Background: a school robot car has a sloping rear cover over its battery cells. The cover also keeps the two side walls together when someone pulls a wheel off.

Requirements, from the middle of the cover's upper front edge (x across, v rearward along the slope, mm):
- Side walls have inner faces at x ±50 and are 3 thick. Each has slots 17.3 x 3.3 centred at v 26 and 58.5, for sheet of 2.8 to 3.2.
- A USB plug and a signal socket stand in front: nothing ahead of v -0.9.
- The walls end at v 79.
- Cells are lifted and drawn out rearward beneath it, so within x ±19 nothing may hang more than 5 below its underside.
- Pull between the walls: 50 N.
- The cells and wiring should be visible from above.
- Dry classrooms, 500 a year.

A plain flat plate is enough here, because nothing has to pass through it. I use clear blue 3 mm acrylic so the cells can be seen, and cut it by laser like any flat sheet part at this volume.

The plate is 100 mm wide, so its edges stop against the walls and set their distance. Two 17 mm tabs on each side go through the slots and are cemented. Their tips have 0.5 mm chamfers to help them in.

The 50 N pull is small for this joint. Leaving out the tabs, the shoulders offer (71 - 34) x 3 = 111 mm² on each side, which gives 0.45 MPa in the cement.

At 71 mm long the deck starts at the datum edge, clear of the USB plug, and ends 8 mm short of the walls' ends. Its underside is smooth apart from two spare 3.2 mm holes, 41 mm apart, that carry no load.

CAD program (build123d, mm):

```python
"""Deck."""

from build123d import *

SIDES = (-1, 1)
SHEET = 3
INNER_W = 100
M3_HOLE = 3.2
DECK_L = 71
DECK_TABS, DECK_TAB_L = (26, 58.5), 17
DECK_SCREWS = [(side * 20.5, 51.5) for side in SIDES]  # spare; they hold nothing


def tab_row(places, length):
    """Tabs through both side plates, their tips chamfered as a lead-in."""
    with BuildSketch() as tabs:
        with Locations([(0, y) for y in places]):
            Rectangle(INNER_W + 2 * SHEET, length)
        chamfer(tabs.vertices(), 0.5)
    return tabs.sketch


with BuildPart() as plate:
    with BuildSketch():
        Rectangle(INNER_W, DECK_L, align=(Align.CENTER, Align.MIN))
        add(tab_row(DECK_TABS, DECK_TAB_L))
        with Locations(DECK_SCREWS):
            Circle(M3_HOLE / 2, mode=Mode.SUBTRACT)
    extrude(amount=SHEET)

result = plate.part
```
